We need the piece that joins one servo's shaft to the next servo's tail, at the elbows and knees of a small walking robot. Datum: the joint axis is x, and z runs along the limb.

The joint's servo has a nose 16 mm wide, of 12 mm radius, with its edges rounded 5.5 mm. At each end of its shaft sits a steel wedge, 8 mm wide at z 0 and narrowing 2° a side toward +z, from z −6 to 7.5. It ends at x ±11.3 with an M3 thread for a screw with a 5.6 mm head. The servo's case widens to 32 mm at 13 mm from the axis, and swings up to 90° either way from in line.

The next servo's tail is 27 mm wide in x and 24 in y. It ends at z 39, where its edges are bevelled 0.8 mm, and the case widens again at z 52. M2 threads lie in both sides at y ±7.5, z 45.

Peak torque is 2.3 N m about x, reversing. Indoor use; 20,000 a year.

The 2.3 N m has to get in at the wedges and out at the tail without play. I mould the fork in PA6-GF30, opening along z, so the wedge slots can taper with the wedges; they are 0.04 mm tight a side. The fork is pressed on along z, and screws then hold its cheeks against the wedges' ends. Each head bears on 2.2 mm of material and stays inside the fork's 32 mm width.

The cheeks end 10 mm from the axis, so they swing past the case at 13. The gap leaves 0.45 mm beside the nose.

At the other end, a saddle 12 mm deep with 3 mm walls takes the tail. Four M2 screws share the torque: 2300 / (4 × 7.5) = 77 N each, or 13 MPa on the wall. Their holes are only 1.85 mm, so that the screws' threads, which are 1.88 to 1.98 mm across, press into the wall. Holes of 2.2 mm would not be free of play: once the screws' grip gives way, the gap of up to 0.16 mm round each would let the tail rock on the saddle's floor, about the edges of its end 11.2 mm from the middle, by up to 0.16 / (11.2 + 7.5), or 0.5°, either way as the torque reverses.

The neck between is hollowed from both sides down to a 2.4 mm middle web. That keeps the walls even, and two slides form these hollows together with the screw holes.

The model, in CadQuery:

```python
"""Link fork. Elbow and knee fork, on a boxed neck, with a saddle for the tail of the next servo."""

import math
import cadquery as cq

LINK = 101  # shoulder pitch to elbow, and knee to ankle pitch
DRAFT = 1  # degrees
BORE_DRAFT = 0.6
GRIP = 0.04  # by which each side of a wedge slot is tight
CLOSE = 1.85  # holes for the M2 screws that pass a joint's torque on; their threads press into the wall
NOSE_R, NOSE_W, NOSE_EDGE = 12, 16, 5.5
SERVO_T = 24
SERVO_L = 62
TAIL_W = 27
TAIL_HOLES = [(-7.5, -56), (7.5, -56)]  # y, z: M2 in both sides
SHAFT_END = 11.3
HORN_W = 8
HORN_FROM = -6
HORN_TO = 7.5
HORN_TAPER = 2
FORK_W, FORK_R, FORK_PLAY = 32, 10, 0.45
FORK_RIM, FORK_FLOOR, FORK_SEAT = 1.8, 12.8, 13.5  # the shaft screws bear at the seat
SADDLE, SADDLE_DEPTH = 3, 12  # the U that grips a servo's tail


def outline(half):
    """A closed symmetric sketch; its right half goes up through (a, b) or (a, b, corner radius)."""
    points = half + [(-p[0], *p[1:]) for p in reversed(half)]
    sketch = cq.Sketch().polygon([p[:2] for p in points + points[:1]])
    for a, b, r in (p for p in points if len(p) > 2):
        sketch = sketch.reset().vertices(cq.selectors.NearestToPointSelector((a, b, 0))).fillet(r)
    return sketch.reset()


def inset(half, by):
    """The right half of a rounded trapezoid, moved inward."""
    (x0, y0, r0), (x1, y1, r1) = half
    lean = (x1 - x0) / (y1 - y0)
    side = by * math.hypot(1, lean)
    return [(x0 + lean * by - side, y0 + by, r0 - by), (x1 - lean * by - side, y1 - by, r1 - by)]


def slope(length, draft=DRAFT):
    return abs(length) * math.tan(math.radians(draft))


def drafted(half, start, end, draft=DRAFT):
    """A rounded trapezoid extruded along x from start to end, narrowing by the draft."""
    tip = outline(inset(half, slope(end - start, draft)))
    return (
        cq.Workplane("YZ", origin=(start, 0, 0))
        .placeSketch(outline(half), tip.moved(cq.Location((0, 0, end - start))))
        .loft(ruled=True)
    )


def horn_section(z, play=0):
    """Size of both horns seen along z, as one oblong; they narrow toward the fork's base."""
    return 2 * (SHAFT_END - z * slope(1, BORE_DRAFT)), HORN_W + 2 * (play - z * slope(1, HORN_TAPER))


TAIL_END = LINK - SERVO_L  # a link fork meets its servo here
LINK_PARTING = TAIL_END - SADDLE / 2
CHEEK_ROUND = (FORK_R - 0.1, -FORK_R, FORK_R - 0.1)  # a cheek is round about the shaft
LINK_CHEEK = [CHEEK_ROUND, (SERVO_T / 2, LINK_PARTING), (SERVO_T / 2 - 0.3, TAIL_END + SADDLE_DEPTH, 2)]
SADDLE_X = TAIL_W / 2 + SADDLE

neck_x, top = 13, TAIL_END + SADDLE_DEPTH + 1
front = [
    (FORK_W / 2, -FORK_R - 1),
    (FORK_W / 2, 8, 8),
    (neck_x, 14, 2),
    (neck_x, TAIL_END - SADDLE, 1),
    (SADDLE_X, TAIL_END - SADDLE, 2),
    (SADDLE_X, top),
]
fork = (
    cq.Workplane("YZ")
    .placeSketch(outline(LINK_CHEEK))
    .extrude(FORK_W, both=True)
    .intersect(cq.Workplane("XZ").placeSketch(outline(front)).extrude(FORK_W / 2, both=True))
)

# Room for a servo's nose between the cheeks, and the tapered slots in which its horns wedge without play
inner, floor, mouth = NOSE_W / 2 + FORK_PLAY, NOSE_R + FORK_PLAY, -FORK_R - 1
nose = [(inner + slope(floor - mouth, BORE_DRAFT), mouth), (inner, floor, NOSE_EDGE)]
fork = fork.cut(cq.Workplane("XZ").placeSketch(outline(nose)).extrude(FORK_W / 2, both=True))

slot_top, slot_end = HORN_TO + 0.2, HORN_FROM - 1
mouth_w, mouth_h = horn_section(mouth)
horn_slots = (
    cq.Workplane("XY", origin=(0, 0, slot_top))
    .rect(*horn_section(slot_top, -GRIP))
    .workplane(offset=slot_end - slot_top)
    .rect(*horn_section(slot_end, -GRIP))
    .workplane(offset=mouth - slot_end)
    .rect(mouth_w + 2 * 0.7, mouth_h + 2 * 0.7)
    .loft(ruled=True)
)
fork = fork.cut(horn_slots)

saddle_gap = [(TAIL_W / 2 + 0.02, TAIL_END, 0.5), (TAIL_W / 2 + 0.16, top - 1.8), (TAIL_W / 2 + 1, top)]
fork = fork.cut(cq.Workplane("XZ").placeSketch(outline(saddle_gap)).extrude(FORK_W / 2, both=True))

hollow = inset([CHEEK_ROUND, (FORK_R + 0.2, 9.5, 3)], FORK_RIM)
box = [(8.6, 14.8, 1.5), (9.4, TAIL_END - SADDLE, 1.5)]
for s in (-1, 1):
    # The hollows in the outer sides of both cheeks, round the screw seats
    seat_h = FORK_SEAT - FORK_FLOOR + 1
    seat = cq.Solid.makeCone(
        8.4 / 2,
        8.4 / 2 - slope(seat_h, 5),
        seat_h,
        cq.Vector(s * (FORK_FLOOR - 1), 0, 0),
        cq.Vector(s, 0, 0),
    )
    fork = fork.cut(drafted(hollow, s * (FORK_W / 2 + 1), s * FORK_FLOOR, 2).cut(cq.Workplane(obj=seat)))
    fork = fork.cut(
        cq.Workplane("YZ", origin=(s * FORK_W / 2, 0, 0))
        .circle(3.3 / 2)
        .extrude(-s * (FORK_W / 2 - SHAFT_END + 0.5))
    )

    fork = fork.cut(drafted(box, s * (neck_x + 1.5), s * 1.2))
    fork = fork.cut(drafted([(8, 9.5, 1.5), (8, 17.5, 1.5)], s * (FORK_W / 2 + 1), s * 10.2))
    fork = fork.cut(
        cq.Workplane("YZ", origin=(s * SADDLE_X, 0, 0))
        .pushPoints([(y, LINK + z) for y, z in TAIL_HOLES])
        .circle(CLOSE / 2)
        .extrude(-s * SADDLE)
    )

result = fork
```
